The wire drive of our welding robot is at welding potential, about 100 V, and the feeder box that it stands in is earthed. If current finds a way into the arm it ruins the bearings. Put something between them.

Datum: on the shelf's top face, under the middle of the feeder box; x along the wire. On the shelf lies the box's 2 mm steel floor. The shelf has M6 threads at x = ±84, y = −12 and 22, with holes in the floor to match.

The drive's foot covers x −66 to 44 and y −20 to 30, and is fixed by four M5 at x = −56 and 34, y = −15 and 23. Its wire line runs 80 mm above the foot's underside and must come out 100 mm above the shelf.

The drive weighs 2.8 kg and is shaken with up to 100 N. One a robot, 300 a year.

The wire's height fixes the thickness: 100 − 80 − 2 = 18 mm. A solid plate of acetal fills that, insulates, and is tough enough to take threads.

The drive's screws are live and the plate's own screws are earthed, so the two sets must never meet. The M5 threads are blind, 11.5 mm deep; the drilled holes leave 4 mm of acetal above the steel floor. The M6 screws pass right through, but stand at the plate's ends, with their centres 18 mm or more from the drive's foot.

That makes the plate 188 × 56 mm. It reaches past the foot on all sides, so no edge of the foot overhangs the earthed floor.

The outline, with 5 mm corners, is cut from plate; the holes are then drilled and tapped in a jig. It needs no finish.

CAD program (CadQuery, mm):

```python
"""Insulator. Keeps the welding current off the castings and their bearings.

z = 0 is the plate's underside, 2 mm above the shelf's top face.
"""

import math
import cadquery as cq


def grid(xs, ys):
    return [(x, y) for x in xs for y in ys]


PITCH = {5: 0.8}
CLEAR = {6: 6.6}
INSULATOR, INSULATOR_SPOTS, DRIVE_SPOTS = 18, grid((-84, 84), (-12, 22)), grid((-56, 34), (-15, 23))


def tapped(size, depth):
    """Holes; threads are plain, at the major diameter."""
    r, deep = (size - PITCH[size]) / 2, depth + 2 * PITCH[size]
    point = r * math.tan(math.radians(20))
    return (
        cq.Workplane("XZ")
        .polyline([(0, 1), (size / 2, 1), (size / 2, -depth), (r, -depth), (r, -deep), (0, -deep - point)])
        .close()
        .revolve(360, (0, 0), (0, 1))
    )


part = (
    cq.Workplane("XY")
    .center(0, 5)
    .rect(188, 56)
    .extrude(INSULATOR)
    .edges("|Z")
    .fillet(5)
    .faces(">Z")
    .workplane(origin=(0, 0, 0))
    .pushPoints(INSULATOR_SPOTS)
    .hole(CLEAR[6])
)

drive_hole = tapped(5, 11.5)  # blind: the drive's screws are live
for x, y in DRIVE_SPOTS:
    part = part.cut(drive_hole.translate((x, y, INSULATOR)))

result = part
```
